A telescopic landing strut on a drone would let its wheel steer freely. Two hinged links between the strut's fixed and sliding parts prevent that. This is the lower link.

- Datum: the axis of the lower pin. The knee pin is parallel to it, 170 mm away. Both are 10 mm.
- Lower end: sits in a fork with a 32.25 mm slot, whose floor is 13.6 mm from the pin.
- Knee: fits a fork on the upper link, with a 16.25 mm slot.
- Both ends run on flanged bushes: 12 mm outside, flange 1 mm thick, 6 mm long under it, one from each side.
- Side play per joint: 0.25 mm.
- Load: 95 N m of twist on the strut. With the strut at full length the knee is 93 mm from its axis.
- It swings at every landing, in grit and salt water.
- Eight a year.

Twist reaches the link as a side force at the knee: 95 N m / 93 mm = 1.0 kN. It bends the link sideways, so width matters more than depth.

The link is milled from 7075-T6. Its body is 30 mm wide, which with two 1 mm flanges fills the lower fork to 0.25 mm. The wide root also spreads the two bushes apart. Between the ends it is only 12 mm deep: 1.0 kN × 170 mm / 1,800 mm³ = 94 MPa at most.

At the knee both sides are milled away to a 14 mm tongue, again with 0.25 mm left for play. The cuts run 22 mm back from the pin, so the upper fork clears the body, and end in 4.5 mm radii.

Round bosses of 11 mm radius leave 5 mm of metal about the 12 mm bush seats, and 2.6 mm to the floor of the lower slot. Fillets of 8 mm blend them into the waist.

The part in build123d (millimetres):

```python
"""Torque link. Its wide root runs on two flanged bushes. At the knee the upper link's fork holds the lower link's bushed tongue."""

from build123d import *

LEAD_IN = 0.4  # chamfer at both ends of a seat
PIN = 10
LINK_BOSS = 11
LINK_PITCH = 170
LINK_W = 30
LINK_WAIST = 12
LINK_TONGUE = 14
LINK_THROAT = 22
LINK_BUSH, LINK_PLAY = (12, 18, 1, 6), 0.25  # seat, flange, its thickness and the length under it; side play of each of the three joints


def lead_ins(piece, *seats):
    """Chamfers both ends of the piece's bores of these diameters; it is called inside the piece's builder."""
    mouths = [edge for edge in piece.edges().filter_by(GeomType.CIRCLE) if edge.is_closed and round(2 * edge.radius, 3) in seats]
    if mouths:
        chamfer(mouths, LEAD_IN)


def openings(cuts):
    with BuildSketch(mode=Mode.PRIVATE) as holes:
        for x, y, wide, long, radius in cuts:
            with Locations((x, y)):
                if wide == long == 2 * radius:
                    Circle(radius)
                elif wide == 2 * radius:
                    SlotOverall(long, wide, rotation=90)
                else:
                    RectangleRounded(wide, long, radius)
    return holes.sketch


def both_wings(places):
    return sorted(hand * x for x in places for hand in (1, -1))


def plate(sketch, thick, *seats):
    """A flat piece, centred on the plane of its sketch; seats are the diameters of its reamed holes."""
    with BuildPart() as piece:
        extrude(sketch, amount=thick / 2, both=True)
        lead_ins(piece, *seats)
    return piece.part


def torque_link_blank():
    with BuildSketch(Plane.YZ, mode=Mode.PRIVATE) as side:
        with Locations((0, 0), (LINK_PITCH, 0)):
            Circle(LINK_BOSS)
        Rectangle(LINK_PITCH, LINK_WAIST, align=(Align.MIN, Align.CENTER))
        fillet([v for v in side.vertices() if abs(abs(v.Y) - LINK_WAIST / 2) < 1e-6], 8)
    return plate(side.sketch, LINK_W)


def knee_cuts(fork):
    """What is milled out of a torque link's knee, in plan: the fork's slot, or the two sides of the tongue."""
    slot = LINK_TONGUE + 2 * LINK_BUSH[2] + LINK_PLAY
    return openings([(x, LINK_PITCH, slot, 2 * LINK_THROAT, 4.5) for x in ([0] if fork else both_wings([(LINK_TONGUE + slot) / 2]))])


fork = False

blank, cuts = torque_link_blank(), knee_cuts(fork)
with BuildPart() as piece:
    add(blank)
    extrude(cuts, amount=LINK_BOSS, both=True, mode=Mode.SUBTRACT)
    for y, d in ((0, LINK_BUSH[0]), (LINK_PITCH, PIN if fork else LINK_BUSH[0])):
        with Locations(Plane.YZ * Pos(y, 0)):
            Hole(d / 2)
    lead_ins(piece, LINK_BUSH[0])

result = piece.part
```
